A robot's base joint needs a fixed, smooth way for nine cables and hoses, a bundle about 23 mm across that twists ±170° inside it. Heights are from the floor of a Ø75 H7 seat in the base, 3 mm deep; below it a Ø35 cable way runs on through 13 mm of the base. A reducer's output face, with a Ø62.8 hole, is bolted down at height 3. Above it turns the reducer's input, bore Ø43. A 40 × 52 × 7 lip seal in the turntable runs round the part from height 93 to 100 at up to 360°/s, in a Ø42 way that ends at 105. Grease surrounds the part and must reach neither the cables nor the base below. 300 are needed a year.

The part is both a cable guide and a seal's running surface, so I turn it from 80 mm round bar in 304 stainless, which won't rust under the lip, and passivate it. Stock hollow bar of that size usually has a bore of 40 mm or more, too wide for this tube. Before passivating, the Ø40 is plunge-ground to Ra 0.2 to 0.8 where the lip runs, as turning marks would wear the lip.

The outside is Ø40 for the seal, which leaves 1.5 mm a side in the turning input. A 35 mm bore gives the 23 mm bundle room to twist, and the wall is 2.5 mm. The tube is 103 mm long: 3 mm past the seal and 2 mm short of the end of its way. A chamfer at the top, 1.5 mm a side over those 3 mm past the seal, leads it into the lip. It brings the end down to Ø37, which a 40 mm seal wants: 0.5 mm a side would leave Ø39, and the lip, which faces down to the grease, could catch and fold.

A collar, Ø74.97 and 2.8 mm thick, +0/-0.1, lies in the seat and is trapped by the reducer, so no screws are needed. Its rim is stepped down to 1.5 mm from the bottom for an O-ring of 2 mm cord, which the output face squeezes by a quarter; that keeps the grease up and holds the collar down. If the collar were exactly as thick as the seat is deep, one slightly over size would hold the reducer off the base; at 2.8 mm it stays clear of the reducer even in a seat 0.1 mm too shallow. The bore's edges are chamfered, 1 mm at the bottom, where the cables come up out of the base's way.

The part in CadQuery (millimetres):

```python
"""J1 cable tube. z = 0 is the floor of its seat. DECK_Z (the deck is the base's face under the reducer) and TUBE1_TOP are heights from the robot's foot."""

import cadquery as cq

LEAD_IN = 0.5
SLIP = 0.03
O_RING_GROOVE = 1.5
COLLAR_PLAY = 0.2  # the collar is so much thinner than COLLAR_THICK, its seat's depth, to stay clear of the reducer; its thickness is +0/-0.1
SEAL_LEAD = (1.5, 3)  # a side and along: the lip slides on from Ø37
DECK_Z = 132
TUBE1_D, TUBE1_BORE, TUBE1_COLLAR, TUBE1_RING, COLLAR_THICK, TUBE1_TOP = 40, 35, 75, 70, 3, 232


def tube_profile(d, bore, collar, length, o_ring=0, lead=None):
    """o_ring: the bore of one that lies in a rebate on the collar, against the reducer's output, holds the collar down and keeps the grease from the deck and its screws.
    lead: the chamfer that a lip seal needs at the top, a side and along."""
    r, inside, c, step = d / 2, bore / 2, (collar - SLIP) / 2, COLLAR_THICK - O_RING_GROOVE
    top = COLLAR_THICK - COLLAR_PLAY if o_ring else COLLAR_THICK
    edge = min(LEAD_IN, (r - inside) / 3)
    aside, along = lead or (edge, 3 * edge)
    corner = [(c, step), (o_ring / 2 - 0.3, step), (o_ring / 2 - 0.3, top)] if o_ring else [(c, top)]
    return [(inside + 1, 0), (c - LEAD_IN, 0), (c, LEAD_IN), *corner, (r, top), (r, length - along), (r - aside, length),
            (inside + edge, length), (inside, length - edge), (inside, 1)]


TUBE1_PROFILE = tube_profile(TUBE1_D, TUBE1_BORE, TUBE1_COLLAR, TUBE1_TOP - DECK_Z + COLLAR_THICK, TUBE1_RING, SEAL_LEAD)

result = cq.Workplane("XZ").polyline(TUBE1_PROFILE).close().revolve(360, (0, 0, 0), (0, 1, 0))
```
